We need the fixed gear round which a turret drives itself. The turret's pinion has 14 teeth of module 0.5 with a profile shift of +0.3. It runs 31.5 mm from the axis and must turn eight times for each turn of the turret. A sensor gear of 20 teeth, with the same module and shift, runs at 33 mm.

Heights are from the base's flat land. The pinion's teeth reach from -0.5 to 6.5. The land has four M3 threads on a 43.6 mm circle, round a bore of 36.99 mm. In that bore, 1.5 mm down, lies the outer ring of the spindle's upper bearing, which this part must hold down. The spindle, 28.6 mm across, turns inside, and its 47 mm flange turns above, underside at 6.5. Peak torque is 9.2 N m. Yearly need: 30.

Eight to one on 14 teeth makes 112. With a shift of -0.3 against the pinion's +0.3, the centres stay at 0.5 × 126 / 2 = 31.5 mm, and the sensor gear fits at 33.

The tooth force is 9.2 / 0.028 = 330 N. On a 6 mm face that is 330 / (6 × 0.5 × 0.4), about 270 MPa at the root, so the wheel is 42CrMo4, turned and hobbed, with hardened teeth. The face lies 0.5 mm inside the pinion's at both ends.

A spigot of 36.97 mm, 2 long, centres the wheel in the base's bore and reaches down to the bearing's outer ring. A length of 1.5 mm, just the ring's depth, would not surely hold that ring: a bearing's width alone may be 0.12 mm under its nominal, and the wheel would then sit on the land with the ring unclamped. So the spigot has length to spare, for a ring up to 1.96 mm down. On assembly it is faced to the ring's measured depth plus 0.02 to 0.04 mm, and its edge is broken again. The screws then clamp the ring, and the wheel stands off the land by that 0.02 to 0.04 mm. The 33.5 mm bore clears the turning spindle. Only 0.5 mm is left under the spindle's flange, so the four screws are countersunk. Eight 5.5 mm holes between them save about 9 g and leave 2.7 mm under the tooth roots.

The model, in build123d:

```python
"""Azimuth wheel. z = 0 is the base's underside; the flat land, from which the brief measures, is z = 39."""

import functools
import math
from build123d import *

CLEAR = {2: 2.4, 2.5: 2.9, 3: 3.4, 4: 4.5, 5: 5.5}  # ISO 273 medium
SUNK_HEAD = 2.24  # ISO 10642, times the thread
MODULE_2 = 0.5
BACKLASH = 0.03
PINION_TEETH, FIRST_TEETH, MAIN_PINION_TEETH, MAIN_TEETH = 15, 75, 14, 112  # the turret's pinion has 14, this wheel 112; 15 and 75 belong to other gears
SENSOR_TEETH = 20
SHIFT = dict.fromkeys((PINION_TEETH, MAIN_PINION_TEETH, SENSOR_TEETH), 0.3) | dict.fromkeys((FIRST_TEETH, MAIN_TEETH), -0.3)  # profile shift, by the count of teeth
AZIMUTH_SPIGOT = 2  # length as turned; faced on assembly to the measured depth of the bearing's outer ring plus 0.02 to 0.04
AZIMUTH_WHEEL, AZIMUTH_WHEEL_SCREW_R, AZIMUTH_WHEEL_HOLE = (39, 45), 21.8, 5.5
ADD = Mode.ADD
CUT = Mode.SUBTRACT
Z = Vector(0, 0, 1)
STANDING = (Align.CENTER, Align.CENTER, Align.MIN)


def polar(radius, angle, centre=(0, 0)):
    return centre[0] + radius * math.cos(math.radians(angle)), centre[1] + radius * math.sin(math.radians(angle))


def circle_of(radius, count, first=0, centre=(0, 0)):
    return [polar(radius, first + 360 * k / count, centre) for k in range(count)]


def on(axis, at, points):
    """Points of a plane square to an axis, in space."""
    return [{"x": (at, u, v), "y": (u, at, v), "z": (u, v, at)}[axis] for u, v in points]


def outline(*points, mode=ADD):
    area = sum(a[0] * b[1] - b[0] * a[1] for a, b in zip(points, points[1:] + points[:1]))
    Polygon(*(points if area > 0 else points[::-1]), align=None, mode=mode)


def round_off(sketch, points, radius):
    """Rounds the corners of a sketch that lie nearest the points."""
    fillet([sketch.vertices().sort_by_distance((*p, 0))[0] for p in points], radius)


def mouths(points, into, depth=0):
    return Locations(*(Location(Plane(Vector(p) + into * depth, z_dir=into)) for p in points))


def bored(points, into, d, depth, lead_in=0, mode=CUT):
    with mouths(points, into):
        Cylinder(d / 2, depth, align=STANDING, mode=mode)
        if lead_in:
            Cone(d / 2 + lead_in, d / 2, lead_in, align=STANDING, mode=CUT)


def countersunk(points, into, size, depth):
    bored(points, into, CLEAR[size], depth, (SUNK_HEAD * size - CLEAR[size]) / 2)


def half_section(profile):
    """The section of a turned piece: corners (r, z), (r, z, chamfer) or (r, z, 0, radius)."""
    with BuildSketch() as section:
        outline(*(p[:2] for p in profile))
        for p in profile:
            if len(p) == 3:
                chamfer(section.vertices().sort_by_distance((*p[:2], 0))[0], p[2])
            if len(p) == 4:
                round_off(section, [p[:2]], p[3])
    return Plane.XZ * section.sketch.face()


def turned(profile):
    revolve(half_section(profile), Axis.Z)


def tip_r(module, teeth):
    return module * (teeth / 2 + 1 + SHIFT.get(teeth, 0))


def root_r(module, teeth):
    return tip_r(module, teeth) - 2.25 * module


@functools.cache
def gear_outline(module, teeth):
    """Involute teeth of 20 degrees, with a tooth on +x."""
    pitch = module * teeth / 2
    base, root, tip = pitch * math.cos(math.radians(20)), root_r(module, teeth), tip_r(module, teeth)
    thickness = module * (math.pi / 2 + 2 * SHIFT.get(teeth, 0) * math.tan(math.radians(20))) - BACKLASH
    involute = lambda r: math.tan(a := math.acos(base / r)) - a
    half = lambda r: math.degrees(thickness / (2 * pitch) + involute(pitch) - involute(max(r, base)))
    foot, edges = max(root, base), []
    for k in range(teeth):
        middle, step = 360 * k / teeth, 360 / teeth
        rise, fall = ([polar(r, middle + s * half(r)) for r in (root, foot, (foot + tip) / 2, tip)] for s in (-1, 1))
        edges += [Edge.make_three_point_arc(*side[1:]) for side in (rise, fall)]
        edges += [Edge.make_line(*side[:2]) for side in (rise, fall) if foot > root]
        edges += [Edge.make_three_point_arc(rise[3], polar(tip, middle), fall[3]), Edge.make_line(fall[0], polar(root, middle + step - half(root)))]
    return Wire(edges)


def hobbed(module, teeth, z0, z1):
    """Replaces the rim of a turned blank by its teeth."""
    rim = root_r(module, teeth) - 0.3
    inside, outside = Wire.make_circle(rim), Wire.make_circle(rim + 5)
    extrude(Pos(0, 0, z0) * Face(outside, [inside]), z1 - z0, dir=Z, mode=CUT)
    extrude(Pos(0, 0, z0) * Face(gear_outline(module, teeth), [inside]), z1 - z0, dir=Z)


MAIN_TIP = tip_r(MODULE_2, MAIN_TEETH)
FIXED_WHEEL = [(16.75, AZIMUTH_WHEEL[0] - AZIMUTH_SPIGOT), (18.485, AZIMUTH_WHEEL[0] - AZIMUTH_SPIGOT, 0.3), (18.485, AZIMUTH_WHEEL[0]),
               (MAIN_TIP, AZIMUTH_WHEEL[0]), (MAIN_TIP, AZIMUTH_WHEEL[1]), (16.75, AZIMUTH_WHEEL[1], 0.3)]

with BuildPart() as wheel:
    turned(FIXED_WHEEL)
    hobbed(MODULE_2, MAIN_TEETH, *AZIMUTH_WHEEL)
    countersunk(on("z", AZIMUTH_WHEEL[1], circle_of(AZIMUTH_WHEEL_SCREW_R, 4, 45)), -Z, 3, AZIMUTH_WHEEL[1] - AZIMUTH_WHEEL[0])
    between_screws = [p for first in (15, 75) for p in circle_of(AZIMUTH_WHEEL_SCREW_R, 4, first)]
    bored(on("z", AZIMUTH_WHEEL[0], between_screws), Z, AZIMUTH_WHEEL_HOLE, AZIMUTH_WHEEL[1] - AZIMUTH_WHEEL[0])

result = wheel.part
```
